Close the gear case of a cut-off saw and carry the spindle's main bearing. Datum: the case's joint face on the spindle axis, outward positive.

The case has a 47 mm outer radius, with a 16 mm lobe round the pinion axis at (11.2, 44.2). Its mouth is bored 86 mm, 3 mm deep, and has four M6 threads on a 51 mm radius at 45 degrees. Gear teeth end at -5 and the pinion at -4. The gear's 28 mm hub ends at +5, where a sealed 6203-2RS bearing (40 x 12 mm) starts. Beyond it the spindle has a 24 mm collar. The wheel guard, with a 54 mm hole, seats at +19 under the same four screws.

The bearing takes 330 N radially and 30 N axially, either way. Grease stays in, grit stays out. Bearing and gear must stay in line. 60,000 a year.

Die-cast A380 suits a part with a bearing hub, four posts and thin walls at this volume. Joint face, spigot, bearing seat and circlip groove are then machined in one set-up, so they share one axis and the gears keep their centre distance.

The spigot is 85.9 mm across and 2.5 mm deep, which centres the cover in the case. The plate is 2.6 mm after facing. The hub holds the bearing from 5 to 17 mm, against a shoulder on the outside and a circlip on the inside, so thrust is taken both ways. The groove is 42.5 mm across and leaves over 3 mm of wall. The opening past the shoulder narrows with its draft from 25.9 to 25.4 mm, clear of the spindle's collar by 0.7 mm a side. The bearing's own seals close that gap, and liquid gasket seals the joint face.

Four posts rise to 19 mm and carry the guard. Their screw holes are cored with draft, not drilled. A 4 mm rib ties each post to the hub, which stiffens the bearing seat against the wheel's side load.

CAD program (OpenSCAD, mm):

```openscad
// Gear cover.

$fn = 96;
FN_LARGE = 192;  // for the case-sized circles
EPS = 0.01;

WHEEL_Y = -97;
HEAD_Y = -30;
MODULE = 1;
HELIX = 15;
PINION_TEETH = 12;
GEAR_TEETH = 76;
CENTRES = MODULE * (PINION_TEETH + GEAR_TEETH) / 2 / cos(HELIX);
DRAFT = 1.5;
CAST_STOCK = 0.4;
SPIGOT_PLAY = 0.1;
LEAD_IN = 0.5;
CASE_R = 47;
CASE_TOP = 30;
LOBE_R = 16;
SPIGOT_D = 86;
SPIGOT_H = 2.5;
CASE_SCREW_R = 51;
BEARING_6203 = [17, 40, 12];  // bore, outside, width
NOSE_BEARING = 35;
COLLAR_D = 24;
GUARD_IN = 18;

function polar(r, angle) = [r * cos(angle), r * sin(angle)];

MOTOR_LEAN = 3 * 360 / GEAR_TEETH;  // three teeth behind the top of the gear
MOTOR_AT = polar(CENTRES, 90 - MOTOR_LEAN);
WHEEL_Z = HEAD_Y - WHEEL_Y;
CASE_SCREWS = [for (a = [45:90:315]) polar(CASE_SCREW_R, a)];

GUARD_SEAT = WHEEL_Z - GUARD_IN - CASE_TOP;
COVER_SEAT = NOSE_BEARING + BEARING_6203[2] - CASE_TOP;
COVER_MOUTH = -1.5;
BORE_GROOVE = [42.5, NOSE_BEARING - CASE_TOP - 1.8, NOSE_BEARING - CASE_TOP + 0.05];  // DIN 472

// Round, r at z = 0 and narrowing upwards; below and above lengthen the same cone.
module tapered(r, h, taper, below = 0, above = 0) {
    translate([0, 0, -below])
        cylinder(h = h + below + above,
                 r1 = r + below * tan(taper),
                 r2 = r - (h + above) * tan(taper));
}

// Tapered round with its top edge filleted.
module rounded_nose(r, h, taper, fillet) {
    centre = [r - (h - fillet) * tan(taper) - fillet / cos(taper), h - fillet];
    steps = 24;
    rotate_extrude($fn = FN_LARGE)
        polygon(concat(
            [[0, 0], [r, 0]],
            [for (i = [0:steps]) centre + polar(fillet, taper + (90 - taper) * i / steps)],
            [[0, h]]
        ));
}

module cover_hollows() {
    // bore
    translate([0, 0, COVER_MOUTH])
        tapered(19.75, COVER_SEAT - CAST_STOCK - COVER_MOUTH, 2, below = EPS);
    // collar
    translate([0, 0, COVER_SEAT - 1])
        tapered(COLLAR_D / 2 + 1, 4, 4, above = EPS);
    // screws
    for (p = CASE_SCREWS)
        translate([p[0], p[1], -CAST_STOCK])
            tapered(4, GUARD_SEAT + CAST_STOCK, 2.2, below = EPS, above = EPS);
}

module flange() {
    translate([0, 0, -CAST_STOCK])
        linear_extrude(3) {
            circle(CASE_R, $fn = FN_LARGE);
            translate(MOTOR_AT) circle(LOBE_R);
            for (p = CASE_SCREWS) translate(p) circle(7);
            translate([-6, -CASE_R]) square([12, CASE_R]);  // with a pad for the gate
        }
}

module spigot() {
    translate([0, 0, -SPIGOT_H])
        linear_extrude(SPIGOT_H - CAST_STOCK + EPS)
            difference() {
                circle(SPIGOT_D / 2 + CAST_STOCK, $fn = FN_LARGE);
                circle(SPIGOT_D / 2 - 3, $fn = FN_LARGE);
            }
}

module ribs() {
    length = CASE_SCREW_R - 4 - 22;
    width = 4;
    height = GUARD_SEAT - 5 - 2;
    narrowing = 2 * height * tan(2);
    for (a = [45:90:315])
        rotate(a)
            translate([(22 + CASE_SCREW_R - 4) / 2, 0, 2])
                linear_extrude(height, scale = [1 - narrowing / length, 1 - narrowing / width])
                    square([length, width], center = true);
}

// The gear cover before machining, about its joint face.
module cover_casting() {
    difference() {
        union() {
            flange();
            spigot();
            // mouth
            translate([0, 0, COVER_MOUTH])
                cylinder(h = -CAST_STOCK - COVER_MOUTH + EPS, r = 24, $fn = FN_LARGE);
            // nose
            translate([0, 0, 2])
                rounded_nose(24.5, COVER_SEAT + 1, DRAFT, 1.5);
            // bosses
            for (p = CASE_SCREWS)
                translate([p[0], p[1], 2])
                    tapered(6.5, GUARD_SEAT - 2, DRAFT);
            ribs();
        }
        cover_hollows();
    }
}

module joint_face() {
    translate([0, 0, -SPIGOT_H - EPS])
        linear_extrude(SPIGOT_H + EPS)
            difference() {
                circle(2 * CASE_R);
                circle((SPIGOT_D - SPIGOT_PLAY) / 2, $fn = FN_LARGE);
            }
}

module bearing_seat() {
    translate([0, 0, COVER_MOUTH - EPS])
        cylinder(h = COVER_SEAT - COVER_MOUTH + EPS, d = BEARING_6203[1], $fn = FN_LARGE);
}

module lead_in() {
    translate([0, 0, COVER_MOUTH])
        tapered(BEARING_6203[1] / 2 + LEAD_IN, 2 * LEAD_IN, 45, below = EPS, $fn = FN_LARGE);
}

module groove() {
    translate([0, 0, BORE_GROOVE[1]])
        cylinder(h = BORE_GROOVE[2] - BORE_GROOVE[1], d = BORE_GROOVE[0], $fn = FN_LARGE);
}

difference() {
    cover_casting();
    joint_face();
    bearing_seat();
    lead_in();
    groove();
}
```
